- Job: in a joint drive of a walking exoskeleton, hold the outer ring of the output bearing without axial play.
- The bearing (70 × 86 × 8 mm) sits in an 86 H7 bore. Its outer ring's face reaches in to 78 mm diameter; inside that, everything turns, including a 74 mm lip that stands 1.5 mm proud of the bearing.
- Opposite the bearing, 2.00 mm away face to face, is a fixed steel ring of 85 mm diameter, flush with the housing's shoulder. Twelve screw recesses in it reach out to 81 mm diameter.
- That 2.00 mm varies by some hundredths from drive to drive. It can be measured before closing.
- Eight M4 screws draw the housing shut.
- Enclosed, in grease. 400 a year.

Case depth, plate recess and bearing width each vary by about as much as the preload I want, so no fixed thickness would do. I make the ring a matched shim. It is turned from C45, then ground on both faces to the measured gap plus 0.04 mm, within 0.01. At the nominal gap that is 2.04 mm. The M4 screws close the 0.04 and so nip the outer ring.

The bore of 81.5 mm keeps the ring outside the screw recesses, so that it is backed all round, and well clear of the turning lip. The outside, 85.9 mm, drops into the 86 bore with 0.05 to spare on each side. Less the chamfer, that leaves a flat band 1.8 mm wide, bearing on the outer ring alone. Nothing slides on it, so it stays unhardened.

Both outer edges have a chamfer of 0.4 mm at 45°, measured after grinding. The tool leaves a radius in the corner between bore and shoulder, and one of 0.2 mm would hold a sharp-edged ring about 0.07 mm off its seat, more than the whole nip. The chamfer clears a radius of up to 0.4 mm, and as both faces have it, the ring goes in either way round.

CAD program (build123d, mm):

```python
"""Spacer ring."""

from build123d import *

RING_OUT = 86
RING_Z = 4
RING_W = 8
RING_NIP = 0.04
SPLINE_Z = 14


def turned(profile):
    """A body of revolution about Z from (radius, z) points."""
    with BuildPart() as part:
        with BuildSketch(Plane.XZ):
            Polygon(*profile, align=None)
        revolve(axis=Axis.Z)
    return part.part


RING_TOP = RING_Z + RING_W
SPACER_RING = (81.5, RING_OUT - 0.1, SPLINE_Z - RING_TOP + RING_NIP)
SPACER_EDGE = 0.4  # chamfer on both outer edges, after grinding: it clears the tool radius in the corner of the bore

inner_r, outer_r, thick = SPACER_RING[0] / 2, SPACER_RING[1] / 2, SPACER_RING[2]
result = turned([(inner_r, 0), (outer_r - SPACER_EDGE, 0), (outer_r, SPACER_EDGE),
                 (outer_r, thick - SPACER_EDGE), (outer_r - SPACER_EDGE, thick), (inner_r, thick)])
```
